The link joins shoulder and wrist of a rover's tool arm, axes 175 mm apart. z = 0 is the plane 0.3 mm off both joint housings; z runs away from them, in mm.
- Shoulder: it turns on a 16 journal, in a bush 18 outside and 8 long. Friction washers, 26 outside and 18.2 inside, grip it from both sides. A hub flange, 26 across, fills z 0 to 2, and the first washer z 2 to 3. The second washer starts at z 10.
- A ring magnet, 31 x 27 x 2.5, turns with the link round that flange, facing the housing.
- Wrist: fast on a 12 mm hexagon, clamped between z 0 and 10.
- A 5 mm stop pin, pressed in, stands 20 from each axis, on the line between them. It takes 750 N.
- A 3.5 mm lead runs along the outer side and is tied on.
- 90 N sideways at the tool, 195 from the shoulder.
- Sand. Four a year.

The side load sizes the link, because it bends it across its thin way. I mill it from 6061 in two set-ups, 10 mm thick and 16 wide between the eyes.

A groove 7 mm wide and 2.5 deep on each face makes it an I-beam, and the outer groove holds the lead. Where the grooves end, 27 mm from the shoulder, 90 N x 168 mm / 165 mm³ = 92 MPa, a third of the yield.

The shoulder eye has a 17 mm radius. A recess 31.1 mm wide and 3 deep takes the magnet, the flange and the first washer, and leaves 7 mm for the clutch to grip. The bush goes into an 18 mm bore.

The wrist eye, 14 mm in radius, is broached to the hexagon. The pins' holes are 4.98 mm for a press fit, and lie beyond the grooves in full thickness. Fillets of 8 mm lead into both eyes.

The model, in CadQuery:

```python
"""Arm link. An I-beam, with the clutch's seat in one eye and a hexagon in the other; the wrist's lead lies in its outer groove."""

import math
import cadquery as cq

LEAD_IN = 0.4
STUB_HEX = (12, 12.2)
ARM_LENGTH = 175
STOP_PIN_HOLE = 4.98
STOP_R = 20
LINK_T = 10
LINK_WIDTH = 16
LINK_EYE_R = (17, 14)
LINK_BLEND = 8
LINK_GROOVE = (7, 2.5, 121)
CLUTCH_FLANGE = (26, 2)
CLUTCH_BUSH = (18, 8)
LINING = (18.2, 1)
LINK_RECESS = (31.1, CLUTCH_FLANGE[1] + LINING[1])


def both(points):
    """The points and their mirror images in x."""
    return [(s * x, y) for s in (1, -1) for x, y in points]


def seats(body, points, d, length):
    """Through bores from z = 0, with a lead-in at each end."""
    r = d / 2
    plug = (
        cq.Workplane("XZ")
        .polyline([
            (0, 0),
            (r + LEAD_IN, 0),
            (r, LEAD_IN),
            (r, length - LEAD_IN),
            (r + LEAD_IN, length),
            (0, length),
        ])
        .close()
        .revolve(360, (0, 0), (0, 1))
    )
    for x, y in points:
        body = body.cut(plug.translate((x, y, 0)))
    return body


def hex_seats(body, points, size, length):
    """Broached through holes from z = 0 for a hexagon drive."""
    body = seats(body, points, size[1], length)
    across_corners = size[0] / math.cos(math.radians(30))
    return body.cut(cq.Workplane("XY").pushPoints(points).polygon(6, across_corners).extrude(length))


SHOULDER_EYE, WRIST_EYE = (-ARM_LENGTH / 2, 0), (ARM_LENGTH / 2, 0)
STOP_PINS = both([(STOP_R - ARM_LENGTH / 2, 0)])


def link_blank():
    blank = cq.Workplane("XY").rect(ARM_LENGTH, LINK_WIDTH).extrude(LINK_T)
    for eye, radius in zip((SHOULDER_EYE, WRIST_EYE), LINK_EYE_R):
        blank = blank.union(cq.Workplane("XY").center(*eye).circle(radius).extrude(LINK_T))
    return (
        blank.edges("|Z")
        .filter(lambda e: abs(abs(e.Center().y) - LINK_WIDTH / 2) < 1e-3)
        .fillet(LINK_BLEND)
    )


width, depth, length = LINK_GROOVE
link = link_blank()
for z in (0, LINK_T - depth):
    link = link.cut(cq.Workplane("XY", origin=(0, 0, z)).slot2D(length, width).extrude(depth))
link = hex_seats(link, [WRIST_EYE], STUB_HEX, LINK_T)
link = seats(link, [SHOULDER_EYE], CLUTCH_BUSH[0], LINK_T)
link = link.cut(cq.Workplane("XY").center(*SHOULDER_EYE).circle(LINK_RECESS[0] / 2).extrude(LINK_RECESS[1]))
link = seats(link, STOP_PINS, STOP_PIN_HOLE, LINK_T)

result = link
```
